Stop people from pushing a battery in upside down. The pack is a sealed plastic box, 290 long, 240 wide and 92 mm high, that slides lengthwise into its bay on two runners. The runners are 10 mm high, and the clear space between them is 150 mm wide, centred under the pack to within a millimetre. At the mouth of the bay a bar crosses 103 mm above the bay's floor, so an inverted pack would slip under it with 1 mm to spare.

I'd like a pair of features on the pack's underside that pass freely when it is the right way up and hit that bar when it isn't. The box must stay watertight. Someone may shove with 200 N before noticing. Two for each pack makes 200 a year.

The height has two limits. Upright, the rib must fit in the 10 mm under the pack. Inverted, it must rise clearly past the 1 mm gap below the bar. At 8 mm it clears the floor by 2 mm one way and overlaps the bar by 7 mm the other, so neither sag nor a worn runner changes the result.

It is a plain bar of 6061-T6, 10 mm wide and 270 mm long, sawn to length. The pair sits 60 mm either side of the pack's centre line, which keeps the ribs well inside the runners. There are no holes, because screws would pierce the sealed box. The flat 10 x 270 mm face is there for adhesive: 200 N on one rib is only 0.07 MPa. Moulding the ribs into the box would need a special box, which 100 packs don't repay.

The part in CadQuery (millimetres):

```python
"""Key rib."""

import cadquery as cq

KEY_RIB = (10, 8)
PACK_BAR_L = 270

result = cq.Workplane("XY").rect(*KEY_RIB).extrude(PACK_BAR_L)
```
